Each battery of a quadcopter plugs itself into the frame as it is lowered, and this seal keeps rain out of the contacts while it is in. It sits under the plug's bridge, 20 mm wide, round a nose of 29.6 × 8.6 mm. It closes on the flange of a socket, 66 × 22 mm, whose mouth widens to 34 × 13 mm at the top. Screw heads of 11 mm diameter stand on that flange 26 mm either side of the middle. With the battery seated, bridge and flange are 2.7 mm apart. Only the battery's weight, 110 N shared by two supports, presses them together, and the seal must recover after every change. 200 a year.

Little force is available, about 55 N on this side, so the seal has to be soft. Closed-cell EPDM foam yields easily, springs back and doesn't soak up water.

At 4 mm thick it is squeezed by 1.3 mm, a third of its height, when the battery sits.

The opening is 30 × 9 mm, 0.2 mm clear of the nose on each side, so the nose centres the ring for gluing. The outside is 39 × 20 mm. Its ends stop 1 mm short of the screw heads, which begin 20.5 mm from the middle, and its width is that of the bridge. Beyond the mouth's flare this leaves a sealing band 2.5 mm wide at the ends and 3.5 mm along the sides.

For 200 a year it is laser-cut from sheet, with no tool to buy.

CAD program (CadQuery, mm):

```python
"""Plug gasket."""

import cadquery as cq

SOCKET_L = 36
SOCKET_W = 14
PLUG_FOAM = 4
PLUG_GASKET = (39, 20)
SOCKET_MOUTH = (SOCKET_L - 6, SOCKET_W - 5)


def make_plug_gasket():
    """Under the plug's bridge; it seals the socket's mouth while the pack is in"""
    return (
        cq.Workplane("XY")
        .rect(*PLUG_GASKET)
        .extrude(PLUG_FOAM)
        .edges("|Z")
        .fillet(2)
        .cut(cq.Workplane("XY").rect(*SOCKET_MOUTH).extrude(PLUG_FOAM))
    )


result = make_plug_gasket()
```
